- Keeps water out where a power cable enters a gland nut, to IP67.
- Datum: the nut's inner ledge, z = 0, on the cable's axis.
- Nut: round seat, 16.1 across at the ledge and 16.2 at z = 4.6; the ledge's hole is 15.2.
- A clamp with slotted fingers presses on the top at z = 4.6; with the thickest cable it stops about 1 mm higher.
- Cable jacket: 13 to 14 nominal, ±0.3, so 12.7 to 14.3 in all.
- The installer slides it along the cable by hand.
- −40 to 125 °C, for the life of the plug.
- 100,000 a year.

One ring has to seal jackets that differ by 1.6 mm in diameter, which is too much for a plain squeezed ring with so little room round it. Lips can fold, so I use two, both 12.2 across at the tip. The thinnest jacket still stretches them by 0.5 mm and the thickest by 2.1 mm. They taper from 1.2 thick at the root to 0.3 at the tip, so they lie over without much push when the cable slides through. The second lip backs up the first.

Outside, the ring is 16.5 in a seat of about 16.2, so it seals there by its own fit and does not depend on how far the clamp comes down. It is 4.6 long.

Silicone covers the temperature range. Compression moulding, parted at an end face, keeps flash off the sealing surfaces, and the soft lips strip off the core.

CAD program (OpenSCAD, mm):

```openscad
// Cable seal. A ring in the nut's land, with two lips that fold over on the jacket

$fn = 96;

eps = 0.01;

edge = 0.3;
seal_d = 16.5;
seal_bore = 15.1;
seal_l = 4.6;
lip_d = 12.2;
lip_w = 1.2;
lip_zs = [1.3, 3.3];

module ring_profile() {
    translate([seal_bore / 2, 0])
        square([(seal_d - seal_bore) / 2, seal_l]);
}

// Tapers inwards from the bore, with its root sunk into the ring by eps
module lip_profile() {
    polygon([
        [seal_bore / 2 + eps, -lip_w / 2],
        [seal_bore / 2 + eps, lip_w / 2],
        [seal_bore / 2, lip_w / 2],
        [lip_d / 2, edge / 2],
        [lip_d / 2, -edge / 2],
        [seal_bore / 2, -lip_w / 2]
    ]);
}

rotate_extrude()
    union() {
        ring_profile();
        for (z = lip_zs)
            translate([0, z])
                lip_profile();
    }
```
